In each pole of a 690 V hand-operated switch, three steel plates split the arc, and this part holds them inside a plastic dome. The dome is 23.5 mm wide inside and 17 mm from its closed wall to its slotted gas wall at the front, and 18 mm where the gas slots end. Depths run back from the inside of its front. The plates, 20 x 15.4 x 1 mm, have their rear faces at 7, 4.7 and 2.4 mm. A 6 mm thick blade sweeps through the middle from the closed wall, up to 7 mm in; its slot in that wall is up to 9 mm wide. The gas wall's middle slot ends 13.4 mm back and narrows from 1.9 mm at the front to 1.6 mm there. The cage goes in from the rear and must stay there without tools; gas must still reach the slots. Annual quantity: 150,000.

The cage sits beside the arc, so it is the same kind of flame-retardant, glass-filled PA6 as is usual for switch housings, moulded in a simple two-plate tool.

Two side walls, 2.6 mm thick and 18 mm apart, leave the middle free for the blade. Each has three grooves about 1.1 mm deep. They are 1.4 mm wide at the mouth and narrow to 1.1 mm, so the 1 mm plates slide in easily and end up snug. The mouths face the dome's closed wall, which shuts the plates in once the cage is fitted.

On the gas side only a 2 mm high bar joins the walls, and a 5 mm wide tongue runs back from it, so most of the slots stay open. The tongue's free end has a barb 1.2 mm wide and 1.6 mm high. It springs into the slot, 1.6 mm wide there, and catches on the slot's end by 0.7 mm, or by 0.4 mm with the cage against the closed wall, which keeps the cage from dropping out.

CAD program (build123d, mm):

```python
"""Arc cage. Grooved walls carry the arc plates, which the dome's closed wall shuts in; a tongue snaps into the gas wall's middle slot.
y runs forward, with the inside of the dome's front at 59; z runs from the cage's gas side toward the closed wall."""

from math import radians, tan
from build123d import *

WALL = 2
DRAFT = 0.5
PLAY = 0.2
HOOD_TOP = 45
DOME_INSIDE = 59
DOME_BACK = 47.8
GRILLE_Z = HOOD_TOP + 0.6
ARC_LEVELS, ARC_Y = (52, 54.3, 56.6), 31  # the rearmost plate is 8 clear of the switch's fixed contact jaws
ARC_W = 20
ARC_T = 1
CAGE_HALF, CAGE_SIDE, CAGE_Y, CAGE_Z, CAGE_T = 11.6, 2.6, DOME_BACK - PLAY, 50.7, 1.2


def outline(corners, mode=Mode.ADD):
    """Sketches a polygon; a third number rounds its corner."""
    with BuildSketch() as shape:
        Polygon(*[c[:2] for c in corners], align=None)
        for corner in corners:
            if len(corner) == 3:
                fillet(shape.vertices().sort_by_distance((*corner[:2], 0))[0], corner[2])
    add(shape.sketch, mode=mode)


def side(x):
    return Plane.YZ.offset(x)


def wall(profile, x0, x1, z, left=DRAFT, right=DRAFT):
    """A profile from x0 to x1 at height z, whose flanks lean in toward +z by their draft."""
    with BuildPart() as solid:
        with BuildSketch(side(x0 - 10)):
            outline(profile) if isinstance(profile, list) else add(profile)
        extrude(amount=x1 - x0 + 20)
        split(bisect_by=Plane((x0, 0, z), z_dir=(1, 0, -tan(radians(left)))))
        split(bisect_by=Plane((x1, 0, z), z_dir=(-1, 0, -tan(radians(right)))))
    return solid.part


def block(x0, x1, y0, y1, z0, z1, draft=DRAFT):
    """A rib or pocket that narrows from z0 to z1."""
    less, lean = abs(z1 - z0) * tan(radians(draft)), draft if z1 > z0 else -draft
    return wall([(y0, z0), (y1, z0), (y1 - less, z1), (y0 + less, z1)], x0, x1, z0, lean, lean)


top, foot, deep, inner = DOME_INSIDE - PLAY, GRILLE_Z + PLAY / 2, CAGE_Y - ARC_Y, CAGE_HALF - CAGE_SIDE
with BuildPart() as cage:
    add(block(inner, CAGE_HALF, CAGE_Z, top, 0, deep))
    with BuildSketch():
        outline([(0, foot), (2.5, foot, 1), (2.5, top - WALL, 1), (inner + 1, top - WALL), (inner + 1, top), (0, top)])
    extrude(amount=CAGE_T)
    for z in ARC_LEVELS:
        add(block(0, ARC_W / 2 + 0.25, z - PLAY, z + ARC_T + PLAY, deep, CAGE_T), mode=Mode.SUBTRACT)
    mirror(about=Plane.YZ)
    add(wall([(foot, 0), (foot, -1.6), (foot + 0.8, -1.6), (foot + 4.5, 0)], -0.6, 0.6, 0, 0, 0))

result = cage.part
```
